This piece joins the port wing to the drone's fuselage, in shape and in load.

Datum: x from the centre line, y aft, z from the wing's chord plane.

- Wing root at x = 152: leading edge y = -202, trailing edge 72, 41 thick.
- Fuselage side: curved, about x = 104 at the height of the tubes.
- A separate strake continues the shape ahead of y = -212.
- Tubes and pins along x, all at z = 3: a 27 mm sleeve at y = -100, ending at x = 152; at y = 16 a 10 mm tube from inboard, ending at x = 121, and the wing's 10 mm pin, reaching in to x = 124.
- An M4 screw from below at x = 134 locks that pin; its head seats at z = -5.
- Electrical socket 42 × 12, 14 deep, centred on y = -22, z = 3, open to the wing.
- Loads: 250 N up or down at the sleeve, 335 N either way at the pin.

Outdoors. 40 a year.

A smooth blend outside and four precise seats inside would take several pieces in sheet. Sintered PA12 gives both in one, with no tool, and is painted for the weather.

The outside swells from the wing's 41 to about 60 at the fuselage, and is cut to the hull's curve less a glue line. The shell is 1.2 thick, closed by 2.5 at the wing and by a 1.2 face for gluing on the strake.

The sleeve sits in a 27.3 bore with about 2.3 of nylon round it, on a 2 mm upright web that passes the lift to the skin. The pin has a solid block 16 wide: 335 N on 10 × 28 is 1.2 MPa. A 2 mm web separates it from the inner tube's bore. The lock screw's hole widens to 8.5 below z = -5, which gives the head a flat seat.

The socket's pocket opens through the root face and has a solid frame 10 deep round it.

The model, in FreeCAD:

```python
"""Port root fairing."""

import math
import FreeCAD as App
import Part
from FreeCAD import Vector

BOND = 0.15  # glue line on the outside of the fuselage's skin
PLAY = 0.3  # room for glue or for sliding in a sintered bore or pocket, on its full width
LEAD_IN = 0.6
CLEAR = {2: 2.2, 2.2: 2.4, 2.5: 2.9, 3: 3.4, 4: 4.5}  # clearance holes
CHINE_Z = 235
NOSE_Y, CAP_Y, END_Y = -756, -700, 752
HULL_ROWS = [  # y, half width, height, depth, fullness above and below
    (NOSE_Y, 0, 0, 0, 2, 2.6), (-740, 30, 9, 32, 2, 2.6), (CAP_Y, 56, 19, 50, 2, 2.6), (-650, 75, 33, 58, 2, 2.6), (-550, 97, 61, 68, 2.2, 2.6),
    (-400, 109, 88, 79, 2.6, 2.6), (-230, 112, 97, 84, 2.8, 2.6), (-50, 110, 92, 84, 2.5, 2.6), (150, 104, 78, 77, 2.2, 2.5),
    (330, 94, 65, 65, 2.1, 2.4), (520, 77, 55, 49, 2.1, 2.3), (680, 54, 47, 31, 2.1, 2.1), (END_Y, 39, 43, 22, 2.2, 2)]
HULL_LEAN = {1: 0.12, -1: 0.07}  # the sides lean in from the chine: its crease, and the draft
WING_Z = 265
ROOT_X, ROOT_LEAD, ROOT_TRAIL = 152, -202, 72
CAMBER = 0.02
EDGE = 0.9  # half the trailing edge's thickness
FAIRING_ROWS = [(ROOT_X, 0, 0, ROOT_LEAD, ROOT_TRAIL, 41), (135, 0, 0, -250, 77, 43), (120, -3, 0, -305, 86, 48), (104, -8, 0, -350, 108, 58), (84, -15, 0, -385, 150, 80)]  # x, z, lean, leading edge, trailing edge, thickness
STRAKE_Y, PRINT_WALL = -212, 1.2  # a bonded joint, so that the fairing fits the printer
SPAR_Z = 3  # all tubes of the wing
JOINER_Y = -100
SLEEVE_D = 27
PIN_Y = 16
PIN_D = 10
PIN_X = 124
LOCK_X = 134
LOCK_Z = -5
TIE_L = 242
WING_PLUG_Y = -22
WING_PLUG = (14, 42, 12)


def fair(rows):
    """The smooth curve through a table: a function from its first column to the others."""
    at, *columns = zip(*rows)
    steps = [b - a for a, b in zip(at, at[1:])]
    bends = [[0] * len(at) for _ in columns]
    for v, m in zip(columns, bends):
        for k in [*range(1, len(at) - 1)] * 40:
            kink = (v[k + 1] - v[k]) / steps[k] - (v[k] - v[k - 1]) / steps[k - 1]
            m[k] = (6 * kink - steps[k - 1] * m[k - 1] - steps[k] * m[k + 1]) / (2 * (steps[k - 1] + steps[k]))

    def curve(t):
        k = min(max(sum(a <= t for a in at) - 1, 0), len(steps) - 1)
        b = (t - at[k]) / steps[k]
        a = 1 - b
        return [a * v[k] + b * v[k + 1] + ((a ** 3 - a) * m[k] + (b ** 3 - b) * m[k + 1]) * steps[k] ** 2 / 6 for v, m in zip(columns, bends)]
    return curve


def spread(first, last, count):
    return [first + (last - first) * k / count for k in range(count + 1)]


def halve(low, high, too_far):
    """Where too_far turns true between low and high."""
    for _ in range(30):
        low, high = (low, (low + high) / 2) if too_far((low + high) / 2) else ((low + high) / 2, high)
    return low


def curve(points):
    spline = Part.BSplineCurve()
    spline.interpolate(Points=[Vector(*p) for p in points], Parameters=[float(k) for k in range(len(points))])
    return spline.toShape()


def closed(*runs):
    """A wire of curves through each run of points, with straight lines from one run to the next."""
    edges = []
    for a, b in zip(runs, [*runs[1:], runs[0]]):
        edges.append(curve(a))
        if math.dist(a[-1], b[0]) > 1e-6:
            edges.append(Part.makeLine(Vector(*a[-1]), Vector(*b[0])))
    return Part.Wire(edges)


def loft(sections):
    return Part.makeLoft(sections, True, False, False, 8)


def rod(start, end, d):
    axis = Vector(*end) - Vector(*start)
    return Part.makeCylinder(d / 2, axis.Length, Vector(*start), axis)


def bore(mouth, floor, d):
    """A blind or through bore with a lead-in at its mouth."""
    inward = Vector(*floor) - Vector(*mouth)
    return rod(mouth, floor, d).fuse(Part.makeCone(d / 2 + LEAD_IN, d / 2, LEAD_IN, Vector(*mouth), inward))


def block(x, y, z):
    return Part.makeBox(x[1] - x[0], y[1] - y[0], z[1] - z[0], Vector(x[0], y[0], z[0]))


hull_size = fair([(math.sqrt(y - NOSE_Y), *sizes) for y, *sizes in HULL_ROWS])


def hull_surface(y, turn, side):
    width, height, depth, above, below = hull_size(math.sqrt(y - NOSE_Y))
    high, n = (height, above) if side > 0 else (depth, below)
    c, s = math.cos(turn), math.sin(turn)
    r = (abs(c) ** n + abs(s) ** n) ** (-1 / n)
    return (width - HULL_LEAN[side] * min(high, width) * r * s) * r * c, side * high * r * s


def hull_point(y, turn, side, inset=0):
    """On the upper (side 1) or lower (-1) shell, turn radians from the port chine, inset under its surface."""
    x, z = hull_surface(y, turn, side)
    if not inset:
        return x, y, z
    (x1, z1), (x2, z2) = hull_surface(y, turn + 1e-4, side), hull_surface(y + 0.01, turn, side)
    run = math.hypot(x1 - x, z1 - z)
    nx, nz = side * (z1 - z) / run, side * (x - x1) / run
    step = inset * math.hypot(1, ((x2 - x) * nx + (z2 - z) * nz) / 0.01)
    return (x - step / nx, y, 0) if abs(z) < 1e-9 else (x - step * nx, y, z - step * nz)


def hull_arc(y, side, inset=0):
    return [hull_point(y, turn, side, inset) for turn in spread(0, math.pi, 24)]


def hull_stations(front, rear):
    """Sections stand closer together toward the nose, where the hull turns faster."""
    return [NOSE_Y + q ** 1.5 for q in spread((front - NOSE_Y) ** (2 / 3), (rear - NOSE_Y) ** (2 / 3), max(round((rear - front) / 36), 5))]


def hull(front, rear, inset=0):
    return loft([closed(hull_arc(y, 1, inset), hull_arc(y, -1, inset)[::-1]) for y in hull_stations(front, rear)])


def foil(lead, trail, thick, camber=0, inset=0, land=0.15):
    """Upper and lower surface of a NACA four-digit section, from the nose back, as (y, z); an inset one ends where it is 2 x land thick."""
    chord = trail - lead

    def half(t):
        return 5 * thick * (0.2969 * t - 0.126 * t ** 2 - 0.3516 * t ** 4 + 0.2843 * t ** 6 - 0.1036 * t ** 8) + min(EDGE, thick / 3) * t ** 2

    def outer(t):
        return lead + chord * t ** 2, 4 * camber * chord * t ** 2 * (1 - t ** 2) + math.copysign(half(abs(t)), t)

    def point(t):
        (y, z), (y0, z0), (y1, z1) = outer(t), outer(t - 1e-5), outer(t + 1e-5)
        run = math.hypot(y1 - y0, z1 - z0)
        return (y + inset * (z1 - z0) / run, z - inset * (y1 - y0) / run) if t else (y + inset, 0)
    last = halve(0.6, math.sqrt(1 - inset / chord), lambda t: half(t) - inset < land) if inset else 1
    return [[point(side * last * k ** 1.3) for k in spread(0, 1, 16)] for side in (1, -1)]


def vane(rows, camber=0, inset=0, count=14):
    """A body of aerofoil sections along a path that may bend upward."""
    run = [0]
    for a, b in zip(rows, rows[1:]):
        run.append(run[-1] + math.dist((a[0], a[1], a[3] / 2), (b[0], b[1], b[3] / 2)))
    size, sections = fair([(s / run[-1], *row) for s, row in zip(run, rows)]), []
    for x, z, lean, lead, trail, thick in map(size, spread(0, 1, count)):
        upper, lower = foil(lead, trail, thick, camber, inset, 0.5)
        nx, nz = -math.sin(math.radians(lean)), math.cos(math.radians(lean))
        sections.append(closed([(x + nx * h, y, z + nz * h) for y, h in upper[::-1] + lower[1:]]))
    return loft(sections)


OUTSIDE = -BOND


def fairing():
    """Blends the wing into the fuselage's side. Inside: bosses for the joiner's sleeve, the incidence pin with its tie tube, and the wing lock."""
    x = FAIRING_ROWS[-1][0]
    solid = [block((ROOT_X - 2.5, ROOT_X + 5), (-400, 200), (-60, 60)), block((x - 5, ROOT_X), (STRAKE_Y - PRINT_WALL, STRAKE_Y + PRINT_WALL), (-60, 60)),
             rod((x, JOINER_Y, SPAR_Z), (ROOT_X, JOINER_Y, SPAR_Z), SLEEVE_D + 5), block((x, ROOT_X), (JOINER_Y - 1, JOINER_Y + 1), (-60, 60)),
             block((PIN_X - 4, ROOT_X), (PIN_Y - 8, PIN_Y + 8), (-60, 60)), block((x, ROOT_X), (PIN_Y - 1, PIN_Y + 1), (-60, 60)), rod((x, PIN_Y, SPAR_Z), (PIN_X, PIN_Y, SPAR_Z), PIN_D + 5),
             block((ROOT_X - 10, ROOT_X), (WING_PLUG_Y - WING_PLUG[1] / 2 - 2, WING_PLUG_Y + WING_PLUG[1] / 2 + 2), (SPAR_Z - 8, SPAR_Z + 8))]
    glove = vane(FAIRING_ROWS, CAMBER, count=8)
    glove = glove.cut(vane(FAIRING_ROWS, CAMBER, PRINT_WALL, count=8).translated(Vector(-1, 0, 0)).cut(solid))
    glove = glove.cut(hull(-420, 190, OUTSIDE).translated(Vector(0, 0, CHINE_Z - WING_Z)))
    glove = glove.cut(bore((ROOT_X, JOINER_Y, SPAR_Z), (x, JOINER_Y, SPAR_Z), SLEEVE_D + PLAY))
    glove = glove.cut(bore((ROOT_X, PIN_Y, SPAR_Z), (PIN_X - 1, PIN_Y, SPAR_Z), PIN_D + PLAY))
    glove = glove.cut(rod((x, PIN_Y, SPAR_Z), (TIE_L / 2, PIN_Y, SPAR_Z), PIN_D + PLAY))
    glove = glove.cut(rod((LOCK_X, PIN_Y, -40), (LOCK_X, PIN_Y, LOCK_Z), 8.5))
    glove = glove.cut(rod((LOCK_X, PIN_Y, -40), (LOCK_X, PIN_Y, SPAR_Z), CLEAR[4]))
    length, width, height = WING_PLUG[0] + 2, WING_PLUG[1] + PLAY, WING_PLUG[2] + PLAY
    return glove.cut(Part.makeBox(length, width, height, Vector(ROOT_X - 6 - length / 2, WING_PLUG_Y - width / 2, SPAR_Z - height / 2)))


def make_port_root_fairing():
    root = fairing().cut(block((0, 200), (-500, STRAKE_Y), (-100, 100)))
    return root.removeSplitter()


result = make_port_root_fairing()
Part.show(result)
```
